Under the thin wooden lid of an ornament box hangs a steel plate with the motor and a stem that rises through the lid. This piece joins plate to lid. Positions are from the stem's axis, x toward the rear, y toward the right.
- The lid is walnut, 4 mm thick, and may be recessed by 1 mm for this piece. Its underside is 8 mm above the plate.
- Four tapping screws, 2.2 x 16, come up through the 8 mm plate at x −6.5 and 11.5, y −8 and 20.
- A round brass part, 9 mm across, stands on the plate at the stem's axis.
- Room: x from −25 to 21, y from −20 to 32.
- It carries about 0.2 kg, and 1 N sideways on the stem, 143 mm above the plate.
- No screw may show on top of the lid. 400 a year.

A 4 mm lid can't hold a wood screw, so the thread has to be in something thicker that is glued to it. Walnut glues well to the lid and moves with it, provided that the grain of both runs the same way. The lid's should run along x, its longer way, and the holes let the block lie only one way, so its grain must run along its 30 mm side. I saw the block in 30 mm lengths from planed strip, 40 mm wide and 9 mm thick, so that the screws go into side grain, where they hold better than in end grain.

It is 9 mm thick: 8 to fill the gap and 1 to sit in the lid's recess, which places it. Of the 16 mm screws, 8 pass the plate and 8 bite, so the points stop 1 mm short of the block's top. The pilots are 1.6 mm, bored right through, and lie 6 mm in from the edges, against splitting.

A 10 mm hole clears the brass part by 0.5 mm all round, so the wood can move without pushing on the stem.

The model, in OpenSCAD:

```openscad
// Motor block. x and y count from the middle of the lid, where the stem's axis is at STEM_X, STEM_Y; the block's underside, which meets the plate, is z = 0.

$fn = 96;

SIDES = [-1, 1];

// glued under the lid, for the chassis's screws
MOTOR_BLOCK_L = 40;
MOTOR_BLOCK_W = 30;
MOTOR_BLOCK_H = 9;
MOTOR_BLOCK_X = 8;
MOTOR_BLOCK_HOLE = 10;

CHASSIS_PILOT = 1.6;
CHASSIS_SCREW_INSET = 6;
CHASSIS_SCREWS = [
    for (s = SIDES, t = SIDES)
        [MOTOR_BLOCK_X + s * (MOTOR_BLOCK_W / 2 - CHASSIS_SCREW_INSET),
         t * (MOTOR_BLOCK_L / 2 - CHASSIS_SCREW_INSET)]
];
STEM_X = 5.5;
STEM_Y = -6;

eps = 0.01;

module hole(d) {
    translate([0, 0, -eps])
        cylinder(d = d, h = MOTOR_BLOCK_H + 2 * eps);
}

difference() {
    translate([MOTOR_BLOCK_X - MOTOR_BLOCK_W / 2, -MOTOR_BLOCK_L / 2, 0])
        cube([MOTOR_BLOCK_W, MOTOR_BLOCK_L, MOTOR_BLOCK_H]);

    translate([STEM_X, STEM_Y, 0])
        hole(MOTOR_BLOCK_HOLE);

    for (p = CHASSIS_SCREWS)
        translate(p)
            hole(CHASSIS_PILOT);
}
```
